This shaft carries the rotor of a direct-drive servo motor, and its stations run rearward from the motor's mounting face. The machine needs a 14 h6 end from -30 mm with an M5 centre thread and a 5 × 5 × 20 key centred at -15; a 15 mm bearing sits from 1.5 to 10.5 with a 15 × 1 retaining ring ahead of it, a 16 mm bored core with an inward nose 2.9 mm wide and 0.9 high lies from 20 to 41 between two rings 2.5 mm thick, a 10 mm bearing sits from 54.5 to 62.5, and a 6 mm encoder hub, held by an M3 screw, seats on a 0.5 mm shim at 67. Loads are 220 N radial at -15, 45 N thrust either way, an 80 N forward spring load through the rear bearing and 2 N m, at up to 6,600 rpm; yearly need is 12,000.

The neighbours fix most diameters, and strength isn't critical. The rear bearing reacts 220 × 21 / 52.5 = 88 N, so the 14.6 mm relief at the rear edge of the front bearing sees 88 × 49 = 4,300 N mm, or 14 MPa. C45 turned from bar is enough, with its seats ground between centres.

A 19 mm collar from 10.5 to 17.5 mm is the one large step. The front bearing seats against its front, the first rotor ring against its rear. From there the diameters fall rearward, 16.04, 13, 10, 8 and 6 mm, so core, rings, rear bearing and encoder hub all go on from that end.

The core seat is 0.04 mm over the core's bore and grips it. A groove 3 mm wide and 1.2 deep clocks the nose; it runs out over the 13 mm neck, so the core can enter. Grinding reliefs are 0.2 mm deep and 1.1 wide, the width of the retaining ring's groove, so one grooving tool cuts them all.

The model, in CadQuery:

```python
"""Shaft."""

import math
import cadquery as cq

M3_CORE = 2.5
SPIGOT_LENGTH = 5
LEAD_IN, LEAD_IN_LENGTH = 0.4, 1  # on the core's press seat
CHAMFER = 0.5
EDGE_BREAK = 0.3
FLANGE_THICK = 6.5
LIP_THICK = 1.5
FRONT_BEARING = (15, 32, 9, 20.4)  # 6002-2RS C3: 11 to 25 microns of play, of which its seats leave about 11, and 9 at -15 C
REAR_BEARING = (10, 26, 8, 15.1)  # 6000-2RS C3
SHAFT_CLIP_GROOVE = 14.3
SHAFT_CLIP_SLOT = 1.1
HOUSING_LENGTH = 50
SHIELD_RECESS_DEEP = 3
CHAMBER_FLOOR = 10
TAP_RUNOUT = 2
SHEET = 0.5
SHEETS = 42
CORE_BORE = 16
CORE_PRESS = 0.04
NOSE_GROOVE = 3
NOSE_GROOVE_DEEP = 1.2
BALANCE_THICK = 2.5
SHAFT_D, SHAFT_OUT, SHAFT_STEP = 14, 30, -1.2
CENTRE_SINK, CENTRE_CORE, CENTRE_TAP, CENTRE_DRILL = 7.6, 4.2, 12.5, 16
KEY_WIDE, KEY_LENGTH, KEY_DEEP, KEY_AT = 5, 20, 3, -15
KEYWAY = KEY_WIDE - 0.03  # 5 P9
UNDERCUT_DEEP = 0.2  # grinding reliefs at the shoulders of bearings and encoder, as wide as the circlip's groove
COLLAR_D, REAR_COLLAR_D, TAIL_D, STUB_D, STUB_LENGTH = 19, 13, 8, 6, 4.5
STUB_TAP, STUB_SINK = 6, 3.6
SCALE_HUB_AT = 1
SHIM = 0.5
STACK = SHEETS * SHEET
STACK_AT = 20
STACK_END = STACK_AT + STACK
SHIELD_AT = FLANGE_THICK + HOUSING_LENGTH
FRONT_BEARING_END = LIP_THICK + FRONT_BEARING[2]
REAR_BEARING_AT = SHIELD_AT - SPIGOT_LENGTH + SHIELD_RECESS_DEEP
REAR_BEARING_END = REAR_BEARING_AT + REAR_BEARING[2]
ENCODER_AT = SHIELD_AT + CHAMBER_FLOOR
STUB_AT = ENCODER_AT + SCALE_HUB_AT - SHIM
SHAFT_END = STUB_AT + STUB_LENGTH
CORE_SEAT_AT, CORE_SEAT_END = STACK_AT - BALANCE_THICK, STACK_END + BALANCE_THICK + 1


def tan(degrees):
    return math.tan(math.radians(degrees))


def turned(points):
    """A round piece about Z whose half section runs through points (diameter, z)."""
    return (
        cq.Workplane("XZ")
        .polyline([(d / 2, z) for d, z in points])
        .close()
        .revolve(360, (0, 0, 0), (0, 1, 0))
    )


def drilled(core, depth, thread, tap):
    """A blind tapped hole that enters at z = 0 toward -z."""
    return turned([(0, 0), (thread, 0), (thread, -tap), (core, -tap), (core, -depth), (0, -depth - core / 2 / tan(59))])


def sink(diameter):
    """A 60 degree centre that enters at z = 0 toward -z."""
    return turned([(0, 0), (diameter, 0), (0, -diameter / 2 / tan(30))])


SHAFT_FRONT = [(SHAFT_D - 2 * CHAMFER, -SHAFT_OUT), (SHAFT_D, CHAMFER - SHAFT_OUT), (SHAFT_D, SHAFT_STEP),
               (FRONT_BEARING[0], SHAFT_STEP + CHAMFER), (FRONT_BEARING[0], FRONT_BEARING_END), (COLLAR_D - 2 * EDGE_BREAK, FRONT_BEARING_END), (COLLAR_D, FRONT_BEARING_END + EDGE_BREAK)]
CORE_SEAT = CORE_BORE + CORE_PRESS
SHAFT_REAR = [(STUB_D - 2 * EDGE_BREAK, SHAFT_END), (STUB_D, SHAFT_END - EDGE_BREAK), (STUB_D, STUB_AT), (TAIL_D, STUB_AT), (TAIL_D, REAR_BEARING_END + CHAMFER),
              (REAR_BEARING[0] - 2 * CHAMFER, REAR_BEARING_END + CHAMFER), (REAR_BEARING[0], REAR_BEARING_END), (REAR_BEARING[0], REAR_BEARING_AT), (REAR_COLLAR_D, REAR_BEARING_AT),
              (REAR_COLLAR_D, CORE_SEAT_END), (CORE_SEAT - 2 * LEAD_IN, CORE_SEAT_END), (CORE_SEAT, CORE_SEAT_END - LEAD_IN_LENGTH), (CORE_SEAT, CORE_SEAT_AT), (COLLAR_D, CORE_SEAT_AT)]
CLIP_GROOVE = (SHAFT_CLIP_GROOVE, LIP_THICK - SHAFT_CLIP_SLOT)  # floor diameter, station of the front flank
FRONT_UNDERCUT = (FRONT_BEARING[0] - 2 * UNDERCUT_DEEP, FRONT_BEARING_END - SHAFT_CLIP_SLOT)
REAR_UNDERCUT = (REAR_BEARING[0] - 2 * UNDERCUT_DEEP, REAR_BEARING_AT)
STUB_UNDERCUT = (STUB_D - 2 * UNDERCUT_DEEP, STUB_AT)
NOSE_GROOVE_ENDS = (STACK_AT - 0.5, CORE_SEAT_END + 1)

shaft = turned([(0, -SHAFT_OUT), *SHAFT_FRONT, *SHAFT_REAR[::-1], (0, SHAFT_END)])
for d, z in (CLIP_GROOVE, FRONT_UNDERCUT, REAR_UNDERCUT, STUB_UNDERCUT):
    shaft = shaft.cut(turned([(d, z), (COLLAR_D, z), (COLLAR_D, z + SHAFT_CLIP_SLOT), (d, z + SHAFT_CLIP_SLOT)]))

centre = drilled(CENTRE_CORE, CENTRE_DRILL, 5, CENTRE_TAP).union(sink(CENTRE_SINK))
shaft = shaft.cut(centre.rotate((0, 0, 0), (1, 0, 0), 180).translate((0, 0, -SHAFT_OUT)))

stub_hole = drilled(M3_CORE, STUB_TAP + TAP_RUNOUT, 3, STUB_TAP).union(sink(STUB_SINK))  # the rear centre for grinding
shaft = shaft.cut(stub_hole.translate((0, 0, SHAFT_END)))

keyway = (
    cq.Workplane("YZ")
    .workplane(offset=SHAFT_D / 2 - KEY_DEEP)
    .center(0, KEY_AT)
    .slot2D(KEY_LENGTH, KEYWAY, 90)
    .extrude(KEY_DEEP + 1)
)
nose_groove = (
    cq.Workplane("YZ")
    .workplane(offset=CORE_BORE / 2 - NOSE_GROOVE_DEEP)
    .center(0, sum(NOSE_GROOVE_ENDS) / 2)
    .slot2D(NOSE_GROOVE_ENDS[1] - NOSE_GROOVE_ENDS[0] + NOSE_GROOVE, NOSE_GROOVE, 90)
    .extrude(KEY_DEEP + 1)
)

result = shaft.cut(keyway).cut(nose_groove)
```
